Each of the boat's four compartments has a bilge pump standing on the keel plate, and no screw may pierce that plate. Design the stand for it. The pump weighs 0.55 kg. Its flange is 120 mm long fore and aft, 66 wide and 5 thick, with four 5.2 mm holes at 104 × 50, and is held by 4.8 × 13 tapping screws. The hose spout lies 24 mm above the flange's underside and must line up with a hose hole centred 48 mm above the keel plate. The plate is aluminium. It is flat under three pumps, and begins to curve upward, at 6 m radius, under the fourth. Expect bilge water all the time and shocks of 3 g. We need 24 a year.

The stand has to lift the pump 24 mm and give its screws something to bite other than the hull. A top hat folded from one 3 mm strip does both. 5052 takes the tight bends and welds to the keel.

- Height is 24 mm overall, which puts the spout at 48.
- The top is 136 mm long outside its bends, leaving 124 mm flat for the 120 mm flange. It is 90 mm wide.
- Four 3.8 mm pilot holes at 104 × 50 take the screws. These stick out 5 mm below the top, with 21 mm of room beneath, so they never reach the keel.
- Two 22 mm feet, one at each end, are welded down. Standing on two ends, the same piece also sits on the curved plate.

At 3 g the pump pulls with only 16 N, so strength decides nothing. The price of the height is some 24 mm of water that the pump cannot reach.

CAD program (build123d, mm):

```python
"""Pump base."""

import math
from build123d import *

PUMP_BASE = (130, 22)
PUMP_BASE_H = 24
GRILLE_W = 150
GRILLE_H = 112
GRILLE_BAR = 18
SLEEVE_H = 180
RADIO_H = 175
SECTOR_H = 810
EAR = 22
HAT_T = 3
POWER_UNITS = {
    "Solar controller": (116, 130, 60, 6, 5, [(-365, 165), (-205, 165), (-45, 165)]), "Turbine controller": (150, 142, 82, 8, 5, [(135, 165)]),
    "Charge converter": (150, 130, 70, 8, 5, [(335, 165)]), "Fuse block": (130, 60, 36, 0, 5, [(-355, 35), (-175, 35), (-10, -28)]), "Service busbar": (280, 36, 24, 0, 12, [(90, 35)]),
    "Service fuse": (70, 44, 36, 0, 2, [(-160, -50), (-380, -50), (-270, -50), (340, 40), (-350, -225)]), "Main fuse": (80, 44, 40, 0, 2, [(-350, -150)]),
    "Sense fuse": (40, 30, 30, 0, 2, [(-240, -150)]),
    "Contactor": (70, 70, 75, 0, 4, [(-135, -150)]), "Precharge unit": (100, 50, 45, 0, 4, [(-135, -228)]), "Charge contactor": (64, 60, 55, 0, 4, [(340, -55)]),
    "Motor controller": (240, 150, 85, 12, 8, [(85, -150)]), "Shunt": (130, 44, 34, 0, 4, [(340, -150), (180, -28)])}
BOX_UNITS = {
    "Mission computer": (160, 130, 65, 10, 3, [(-135, 90)]), "Autopilot": (110, 90, 30, 0, 8, [(40, 105)]), "Network switch": (80, 110, 35, 0, 4, [(175, 100)]),
    "Modem": (90, 90, 30, 0, 4, [(-170, -70)]), "Radio stop": (60, 70, 30, 0, 3, [(-55, -70)])}
WALL_UNITS = {
    "Switching module": (200, 120, 60, 0, 11, [("Aft", -660, 1150, 1), ("Main", 640, 1150, -1)]), "AIS transponder": (140, 100, 50, 0, 4, [("Main", 640, 1330, -1)]),
    "Bus block": (210, 44, 30, 0, 10, [("Main", 640, 980, -1)]), "Bus supply": (90, 50, 36, 0, 2, [("Main", 890, 980, -1)]), "Bilge panel": (160, 100, 50, 0, 8, [("Main", 890, 1170, -1)]),
    "Energy monitor": (200, 120, 50, 0, 12, [("Aft", 660, 1150, 1)]), "Turbine brake": (90, 70, 70, 0, 3, [("Aft", 700, 1330, 1)]), "Mast switch": (180, 120, 60, 0, 6, [("Fore", 250, 1200, -1)])}
UNITS = {**POWER_UNITS, **BOX_UNITS, **WALL_UNITS}
SCREW_PILOT = 3.8
ARCH_PANEL = (240, 180)


def corners(w, h):
    return [(x * w / 2, y * h / 2) for x in (-1, 1) for y in (-1, 1)]


def circle_of(count, d, first=0):
    return [(d / 2 * math.cos(a), d / 2 * math.sin(a)) for a in (math.radians(first + 360 * k / count) for k in range(count))]


def pair(pitch):
    return [(-pitch / 2, 0), (pitch / 2, 0)]


def unit_holes(w, h):
    return corners(w + 18, h - 20) if h > 50 else pair(w + 18)


PATTERN = {
    "GNSS antenna": circle_of(3, 116, 90), "Whip antenna": circle_of(3, 48), "Rod antenna": circle_of(3, 56), "Patch antenna": pair(96),
    "Arm foot": circle_of(3, 48), "Lamp post": pair(120), "Horn": pair(88), "Work light": pair(76), "Sidelight": [(0, -44), (0, 44)], "Stop button": corners(62, 62), "Isolator": corners(66, 66),
    "Pad eye": pair(66), "Charge inlet": circle_of(4, 104, 45), "Vent": circle_of(4, 170, 45), "Bilge outlet": circle_of(3, 46), "Bilge pump": corners(104, 50), "Hatch latch": pair(36),
    "Side grille": corners(GRILLE_W - GRILLE_BAR, GRILLE_H - GRILLE_BAR), "Cable transit": corners(150, 40), "Camera box": corners(66, SLEEVE_H - 20), "Rudder sensor": pair(76),
    "Inspection port": circle_of(6, 230), "Vented loop": [(0, -10), (0, -70)], "Daylight sensor": pair(54), "Deck gland": pair(64),
    "Arch panel": [(x * (ARCH_PANEL[0] / 2 - 10), y * (ARCH_PANEL[1] / 2 - 10)) for x in (-1, 0, 1) for y in (-1, 1)],
    "Radio unit": [(0, -RADIO_H / 2 - EAR), (0, RADIO_H / 2 + EAR)], "Sector antenna": [(0, -SECTOR_H / 2 - EAR), (0, SECTOR_H / 2 + EAR)],
    **{name: unit_holes(*sizes[:2]) for name, sizes in UNITS.items()}}
LOW, CUT = (Align.CENTER, Align.CENTER, Align.MIN), Mode.SUBTRACT


def rod(d, z0, z1, at=((0, 0),), mode=Mode.ADD):
    with Locations(*((x, y, z0) for x, y in at)):
        Cylinder(d / 2, z1 - z0, align=LOW, mode=mode)


def legs_to_edges(start, heading, legs):
    """A tangent chain of straights and arcs in the plane, and its end."""
    point, way, edges = Vector(start), Vector(1, 0).rotate(Axis.Z, heading), []
    for leg in legs:
        if isinstance(leg, tuple):
            radius, angle = leg
            centre = point + way.rotate(Axis.Z, math.copysign(90, angle)) * radius
            middle, end = (centre + (point - centre).rotate(Axis.Z, angle * k) for k in (0.5, 1))
            edges.append(Edge.make_three_point_arc(point, middle, end))
            way = way.rotate(Axis.Z, angle)
        else:
            end = point + way * leg
            edges.append(Edge.make_line(point, end))
        point = end
    return edges, point


def folded(points, t, radius=None):
    """The section of a bent strip: points lie on its middle, radius is the inner one."""
    points, radius = [Vector(p) for p in points], (radius or t) + t / 2
    ways = [(b - a).normalized() for a, b in zip(points, points[1:])]
    turns = [0, *(math.degrees(math.atan2(a.cross(b).Z, a.dot(b))) for a, b in zip(ways, ways[1:])), 0]
    setback = [radius * math.tan(math.radians(abs(a) / 2)) for a in turns]
    flats = [(b - a).length - setback[k] - setback[k + 1] for k, (a, b) in enumerate(zip(points, points[1:]))]
    sides = []
    for off in (t / 2, -t / 2):
        legs = [leg for flat, a in zip(flats, turns[1:]) for leg in [flat] + [(radius - math.copysign(1, a) * off, a)] * bool(a)]
        start = points[0] + ways[0].rotate(Axis.Z, 90) * off
        sides.append((start, *legs_to_edges(start, math.degrees(math.atan2(ways[0].Y, ways[0].X)), legs)))
    (a, left, b), (c, right, d) = sides
    return Face(Wire([*left, Edge.make_line(b, d), *right, Edge.make_line(c, a)]))


def hat(w, h, foot, t, radius=None):
    """A top hat that stands on its feet: w inside, h over all."""
    x = (w + t) / 2
    return folded([(-x - t / 2 - foot, t / 2), (-x, t / 2), (-x, h - t / 2), (x, h - t / 2), (x, t / 2), (x + t / 2 + foot, t / 2)], t, radius)


with BuildPart() as base:
    extrude(Plane.XZ * hat(PUMP_BASE[0], PUMP_BASE_H, PUMP_BASE[1], HAT_T), 45, both=True)
    rod(SCREW_PILOT, 0, 30, PATTERN["Bilge pump"], CUT)

result = base.part
```
